- Tows the moving end of a cable chain that lies on its side beside a linear stage.
- Datum: y outward from the carriage's side face; z from the carriage's underside; x = 0 midway between its two threads, and x runs to the right as seen from outside, facing the carriage.
- Carriage: M4 threads at x ±11, z 6. Its top is at z 18, and nothing may stand above that.
- Chain end: flat back at y 19.5, from z −55 to −7. M3 holes at x −2 (z −44, −31 and −18) and at x 6 (z −31).
- Fixed switches pass between the chain end and the stage. They reach out to y 16.3 and up to z −6.5.
- Load: a sideways knock of 50 N at the lower edge; the chain's own pull is smaller.
- Number needed: 200 a year.

The holder has to reach over the switches and down their outside, in a space of 3.2 mm. Sheet does that with two bends: 304 stainless, 2.28 mm thick, 34 mm wide, cut by laser.

It is screwed flat to the carriage, steps out at z −2 and drops to z −55, the chain's lower edge. The step's underside passes 3.4 mm above the switches. The hanging leaf takes up y 17.2 to 19.5, so it clears them by 0.9 mm. No screw head fits in that, so the four M3 holes are countersunk from the inside.

A knock of 50 N at the foot bends the sheet most at the M4 holes, where 25 mm of width is left: 50 × 61/(25 × 2.28²/6) = 141 MPa, below the 205 MPa minimum yield of 304.

The model, in FreeCAD:

```python
"""Upper chain holder. Outward from the carriage is -y here; x and z are as in the brief."""

import FreeCAD as App
import Part
from FreeCAD import Vector

CHAIN_Z = 7
CLEAR = {3: 3.4, 4: 4.5, 5: 5.5, 6: 6.5, 8: 9}
CSK_HEAD = {3: (6.72, 2), 4: (8.96, 2.5)}  # diameter, key
SEAT_Z = 46
BLOCK_TOP = 16
DECK_Z = SEAT_Z + BLOCK_TOP
THICK_SHEET = 2.28
CORNER_R = 1.5
BOX_TOP = 14
HOLDER_L, HOLDER_OUT, HOLDER_STEP, HOLDER_SCREW_SPAN, HOLDER_SCREW_Z, HOLDER_PIN_X = 34, 19.5, -2, 22, 6, 23
LINK_H = 48
END_SCREWS = ((25, -13), (25, 0), (25, 13), (17, 0))  # from the pin, and from half height
FAR = Vector(0, 1, 0)


def pair(span):
    return [-span / 2, span / 2]


def fillet_at(shape, radius, points):
    """Round the edges whose middles are at points."""
    edges = [e for e in shape.Edges if any(e.CenterOfMass.distanceToPoint(p) < 0.01 for p in points)]
    return shape.makeFillet(radius, edges)


m, foot = THICK_SHEET / 2, CHAIN_Z - DECK_Z
step_top, step_bottom = HOLDER_STEP + m, HOLDER_STEP - m
seat_y = THICK_SHEET - HOLDER_OUT

# Sheet bent in a step, with the corners of its free ends rounded
profile = [
    (0, BOX_TOP),
    (0, step_bottom),
    (seat_y, step_bottom),
    (seat_y, foot),
    (-HOLDER_OUT, foot),
    (-HOLDER_OUT, step_top),
    (-THICK_SHEET, step_top),
    (-THICK_SHEET, BOX_TOP),
]
points = [Vector(-HOLDER_L / 2, y, z) for y, z in profile]
part = Part.Face(Part.makePolygon(points + points[:1])).extrude(Vector(HOLDER_L, 0, 0))

part = fillet_at(part, THICK_SHEET, [Vector(0, seat_y, step_bottom), Vector(0, -THICK_SHEET, step_top)])
part = fillet_at(part, 2 * THICK_SHEET, [Vector(0, 0, step_bottom), Vector(0, -HOLDER_OUT, step_top)])
part = fillet_at(part, CORNER_R, [
    Vector(x, y, z) for y, z in ((-m, BOX_TOP), (m - HOLDER_OUT, foot)) for x in pair(HOLDER_L)
])

for x in pair(HOLDER_SCREW_SPAN):
    start = Vector(x, -THICK_SHEET - 1, HOLDER_SCREW_Z)
    part = part.cut(Part.makeCylinder(CLEAR[4] / 2, THICK_SHEET + 2, start, FAR))

head_r = CSK_HEAD[3][0] / 2
for x, z in END_SCREWS:
    seat = Vector(HOLDER_PIN_X - x, seat_y, foot + LINK_H / 2 + z)
    part = part.cut(Part.makeCone(head_r, 0, head_r, seat, -FAR))  # flush, to pass the switches
    part = part.cut(Part.makeCylinder(CLEAR[3] / 2, THICK_SHEET + 1, seat, -FAR))

result = part
Part.show(result)
```
